A drone's hub consists of two 1.5 mm plates, 50 mm apart inside. In line with each arm, one part must join the plates and carry that arm's speed controller. The datum is the part's centre, x along the arm, y up.

- Plates: M3 screws from above and below at x = ±16.5 and ±52.5.
- Controller: 72 x 34 x 16 mm, 0.08 kg with plugs, flat back against the part's side. Two M3 screws, 82 mm apart, at mid-height.
- A hinge block begins at x = 62.5.
- On two of the six arms a mast's M8 stud, with a nut 13 mm across flats, reaches 6.5 mm below the top plate at x = -3.5; its 2.4 mm lead turns off sideways at y = 8.5. On another arm two 2.4 mm wires cross at y = 21, between x = -6 and 3.
- Loads: 3 g shocks on the controller, a hand pressing the deck with 100 N, at worst over one screw, and the arm's lift, up to 123 N at its motor, which comes in as shear between the plates.
- Vented space that rain can reach, -20 to 45 °C.
- Low mass matters: 720 parts a year.

The 50 mm height and the screw positions come from the plates, so what is left to choose is thickness and how much to remove. I mill it from 6061, 5 mm thick, which leaves 1 mm on each side of an M3 thread in the edge. The threads are 8 mm deep.

The part is 117 mm long and ends 4 mm before the hinge block. Material stays where screws need it: upright posts at the four screw lines and a 10 mm band at mid-height for the controller. Four closed windows of 27 x 15 mm and two open notches, 24 mm wide, take out the rest. The upper notch must stay open, for the mast's nut and the wires pass through it; the nut's corners clear its side by 1 mm. The inner posts are 9 mm wide; beside the thread they keep about 38 mm², so 100 N gives under 3 MPa. The controller's 3 g load is below 3 N. The arm's lift counts for most. If this part alone takes the 123 N of shear, the band bends over half a notch: 123 N x 12 mm on a 10 x 5 mm section gives 18 MPa. Each inner screw then pushes along x with about 123 x 34.5 / 50 = 85 N, 20 mm from the band, which gives 25 MPa in the 9 x 5 mm post. 6061-T6 yields at about 240 MPa. Corners have a 3.2 mm radius, which a 6 mm cutter can run round.

CAD program (FreeCAD, mm):

```python
"""Rib. Lies flat: x along the arm, y up in the hub"""

import FreeCAD as App
import Part
from FreeCAD import Vector

PITCH = {2.5: 0.45, 3: 0.5, 4: 0.7, 5: 0.8, 8: 1}  # M8 is the fine thread, M8x1
HUB_GAP = 50
RIB_SCREWS = (195, 231, 264, 300)
RIB_T = 5
RIB_END = 6
RIB_POST = 9
RIB_CHORD = 5
RIB_R = 3.2
RIB_THREAD = 8
RIB_X = (RIB_SCREWS[0] + RIB_SCREWS[-1]) / 2
ESC_SCREWS = 82
SIGNS = (1, -1)


def window(x, y, length, width):
    """A cutter with rounded corners, centred on x and y, right through the rib."""
    box = Part.makeBox(length, width, RIB_T + 2, Vector(x - length / 2, y - width / 2, -RIB_T / 2 - 1))
    return box.makeFillet(RIB_R, [e for e in box.Edges if e.BoundBox.ZLength > RIB_T])


def bore(shape, d, depth, at, normal):
    """A flat-bottomed hole from a place down, against the normal."""
    return shape.cut(Part.makeCylinder(d / 2, depth, at, normal * -1))


def tap_depths(d, length):
    """How deep the tap and its drill go for a blind thread."""
    return length, length + 3 * PITCH[d]


def tapped(shape, d, length, at, normal):
    """A blind thread from a place down, with its core hole."""
    shape = bore(shape, d, length, at, normal)
    return bore(shape, d - PITCH[d], tap_depths(d, length)[1], at, normal)


xs = [x - RIB_X for x in RIB_SCREWS]
rib_length = xs[-1] - xs[0] + 2 * RIB_END
rib = Part.makeBox(rib_length, HUB_GAP, RIB_T, Vector(-rib_length / 2, -HUB_GAP / 2, -RIB_T / 2))

high = HUB_GAP / 2 - 2 * RIB_CHORD
for a, b in (xs[:2], xs[2:]):
    for s in SIGNS:
        rib = rib.cut(window((a + b) / 2, s * HUB_GAP / 4, b - a - RIB_POST, high))
for s in SIGNS:
    rib = rib.cut(window((xs[1] + xs[2]) / 2, s * HUB_GAP / 2, xs[2] - xs[1] - RIB_POST, HUB_GAP - 2 * RIB_CHORD))
for s in SIGNS:
    rib = rib.cut(Part.makeCylinder(3 / 2, RIB_T + 2, Vector(s * ESC_SCREWS / 2, 0, -RIB_T / 2 - 1)))

for x in xs:
    for s in SIGNS:
        rib = tapped(rib, 3, RIB_THREAD, Vector(x, s * HUB_GAP / 2, 0), Vector(0, s, 0))

result = rib
Part.show(result)
```
